Halfway through a small four-stage gearbox, a double gear has to turn freely on the ground 3 mm steel pin of the wheel axle, at about 1,000 rpm while the pin does 200. Heights run along that axle from the motor's axis. Its driver is a nylon pinion with 11 teeth of module 0.5, shifted by 0.35, which reaches from -3.05 to 1.2 on a line 11 mm away; the reduction is 3 to 1. On the same line it drives a nylon wheel with 25 teeth of module 0.6, unshifted, from 3.3 to 4.8, at 25:11. Face teeth of the driver's gear come up to -1.9. A 5.2 mm hub ends at -0.95 below and another gear starts at 5.25 above. Greased, it carries 0.027 N m when the motor stalls. Make 80,000 a year.

Three times 11 gives 33 teeth, and module 0.5 then fits the 11 mm centres. Because the driver is shifted by 0.35, the wheel is shifted back by as much. The output side is an 11-tooth pinion of module 0.6. Unshifted, its centres would be 10.8 mm; a shift of 0.35 adds 0.2 and also thickens the teeth at the foot.

The mates are nylon, so this gear is acetal, moulded in one piece. The bore is 3.1 mm, and the pinion's root is 5.4 mm across, which leaves a wall of 1.15 mm.

The wheel spans -0.8 to 0.8 and stays 1.1 mm above the face teeth. It needs no hub, as its flat side runs on the neighbour's. The pinion ends at 5.1, which leaves 0.15 mm of play at each end. At stall its teeth carry 27 / 3.3 = 8 N.

The part in CadQuery (millimetres):

```python
"""Second gear."""

import math
import cadquery as cq

LEAD_IN = 0.3
PIN_PLAY = 0.1


class Teeth:
    def __init__(self, module, count, shift, addendum, dedendum):  # the last three in modules
        self.module = module
        self.count = count
        self.shift = shift
        self.addendum = addendum
        self.dedendum = dedendum


FAST_WHEEL = Teeth(0.5, 33, -0.35, 1.1, 1.25)
SLOW_PINION = Teeth(0.6, 11, 0.35, 1, 1.35)
PRESSURE_ANGLE, BACKLASH, ROOT_FILLET = 20, 0.04, 0.35  # the backlash comes off each tooth; the fillet is in modules
SECOND_WHEEL, SECOND_TOP = (-0.8, 0.8), 5.1  # the wheel's flat side takes the gate, outside the 5.2 mm hub below it and well over the face teeth
PIN_D = 3


def polar(radius, degrees):
    return radius * math.cos(math.radians(degrees)), radius * math.sin(math.radians(degrees))


def base_radius(teeth):
    return teeth.module * teeth.count / 2 * math.cos(math.radians(PRESSURE_ANGLE))


def tooth_half_angle(teeth, radius):
    """Half the angle, in degrees, that an involute tooth fills at this radius."""
    alpha, phi = math.radians(PRESSURE_ANGLE), math.acos(min(1, base_radius(teeth) / radius))
    thickness = teeth.module * (math.pi / 2 + 2 * teeth.shift * math.tan(alpha)) - BACKLASH
    return math.degrees(thickness / (teeth.module * teeth.count) + math.tan(alpha) - alpha - math.tan(phi) + phi)


def gear_outline(teeth, z):
    """Involute spur teeth, the first of them on +x."""
    tip_r = teeth.module * (teeth.count / 2 + teeth.shift + teeth.addendum)
    root_r = teeth.module * (teeth.count / 2 + teeth.shift - teeth.dedendum)
    foot_r = base_radius(teeth)
    mid_r = (foot_r + tip_r) / 2
    foot, mid, tip = [tooth_half_angle(teeth, r) for r in (foot_r, mid_r, tip_r)]

    # the root fillet runs from the radial foot of the flank to the root circle
    fillet = ROOT_FILLET * teeth.module
    fillet_r = math.sqrt(root_r**2 + 2 * root_r * fillet)
    root = foot + math.degrees(math.asin(fillet / (root_r + fillet)))

    pitch = 360 / teeth.count
    outline = cq.Workplane("XY", origin=(0, 0, z)).moveTo(*polar(fillet_r, -foot))
    for i in range(teeth.count):
        a = i * pitch
        outline = (
            outline.lineTo(*polar(foot_r, a - foot))
            .threePointArc(polar(mid_r, a - mid), polar(tip_r, a - tip))
            .lineTo(*polar(tip_r, a + tip))
            .threePointArc(polar(mid_r, a + mid), polar(foot_r, a + foot))
            .lineTo(*polar(fillet_r, a + foot))
            .tangentArcPoint(polar(root_r, a + root), relative=False)
            .threePointArc(polar(root_r, a + pitch / 2), polar(root_r, a + pitch - root))
            .tangentArcPoint(polar(fillet_r, a + pitch - foot), relative=False)
        )
    return outline.close()


def running_bore(pin_d, bottom, top):
    """A gear's bore on its pin, with a lead-in at the top, which meets the pin first."""
    radius = (pin_d + PIN_PLAY) / 2
    return (
        cq.Workplane("XZ")
        .moveTo(0, bottom)
        .lineTo(radius, bottom)
        .lineTo(radius, top - LEAD_IN)
        .lineTo(radius + LEAD_IN / 2, top)
        .lineTo(0, top)
        .close()
        .revolve(360, (0, 0, 0), (0, 1, 0))
    )


def compound_teeth(wheel_teeth, wheel, top):
    pinion = gear_outline(SLOW_PINION, wheel[1]).extrude(top - wheel[1])
    return gear_outline(wheel_teeth, wheel[0]).extrude(wheel[1] - wheel[0]).union(pinion)


result = compound_teeth(FAST_WHEEL, SECOND_WHEEL, SECOND_TOP).cut(
    running_bore(PIN_D, SECOND_WHEEL[0], SECOND_TOP)
)
```
